Inside a foam wing, a small servo that peaks at 0.7 N m about the spanwise axis needs a firm seat from which it can be removed. Measured from a point midway between the servo's two lug holes, 6 mm inboard of them and 4 mm below the face on which the lugs bear (x along the chord, y outboard along the span, z up into the wing), the foam bay spans x ±20 and y −22 to 27 with its floor at z 10; the servo's lugs bear at z 4 with Ø2.5 holes at x ±15, y 6, and its lead plug, 7.8 wide, lies at x 0 from y −15.5 to −8.5 and reaches z 8, in a socket 10 wide that reaches z 9. The servo's arm turns about an axis at z −2 and holds the elevon's rod 17 mm below it. A cover rests at z 1 and is held at x ±13, y −16; 300 frames a year serve both wings, turned half round on the right.

Foam cannot hold a small screw, so the frame spreads the load: a 39.6 × 41.8 mm plate, 6 mm thick, fills the gap between the bay's floor and the lugs and is bonded over its whole top. At peak torque the rod's 41 N, acting 23 mm below the lugs, pulls on one of them with 41 N × 23 mm / 30 mm = 31 N, which a tapping screw in PA12 can hold. The pilot holes are Ø1.7.

Two Ø6 posts reach down to z 1, where the cover lands. A slot 14 mm wide, open at the inboard edge, gives the plug and its socket room through the full thickness.

The plate is symmetrical about x 0, so the same piece fits the other wing when turned round. I sinter it: 300 a year of a piece this small do not call for a mould.

The part in build123d (millimetres):

```python
"""Servo frame."""

from functools import cache
from build123d import *

Z = Vector(0, 0, 1)
CUT = Mode.SUBTRACT
SERVO_BAY = 10
SERVO_LUGS = ((-15, 6), (15, 6))
SERVO_COVER_SCREWS = ((-13, -16), (13, -16))
PILOT_HOLE = {2.2: 1.7, 2.9: 2.3}


def corners(x0, x1, y0, y1):
    return [(x0, y0), (x1, y0), (x1, y1), (x0, y1)]


def plan(points, radius=0.0, plane=Plane.XY):
    """A polygon with rounded corners, as a sketch on a plane."""
    turn = sum(a[0] * b[1] - b[0] * a[1] for a, b in zip(points, [*points[1:], points[0]]))
    with BuildSketch(plane) as sketch:
        Polygon(*(points if turn > 0 else points[::-1]), align=None)
        if radius:
            fillet(sketch.vertices(), radius)
    return sketch.sketch


def block(x0, x1, y0, y1, z0, z1, mode=Mode.ADD):
    add(Solid.make_box(x1 - x0, y1 - y0, z1 - z0, Plane((x0, y0, z0))), mode=mode)


def pin(at, along, d, length):
    return Solid.make_cylinder(d / 2, length, Plane(at, z_dir=along))


def boss(at, along, d, length):
    add(pin(at, along, d, length))


def bore(at, along, d, depth):
    add(pin(at, along, d, depth), mode=CUT)


@cache
def make_servo_frame():
    with BuildPart() as frame:
        extrude(plan(corners(-19.8, 19.8, -21.8, 20), 4, Plane.XY.offset(4)), SERVO_BAY - 4)
        for x, y in SERVO_COVER_SCREWS:
            boss((x, y, 1), Z, 6, 3)
        block(-7, 7, -22, -5.5, 4, SERVO_BAY, CUT)
        for x, y in (*SERVO_LUGS, *SERVO_COVER_SCREWS):
            bore((x, y, 0), Z, PILOT_HOLE[2.2], SERVO_BAY)
    return frame.part


result = make_servo_frame()
```
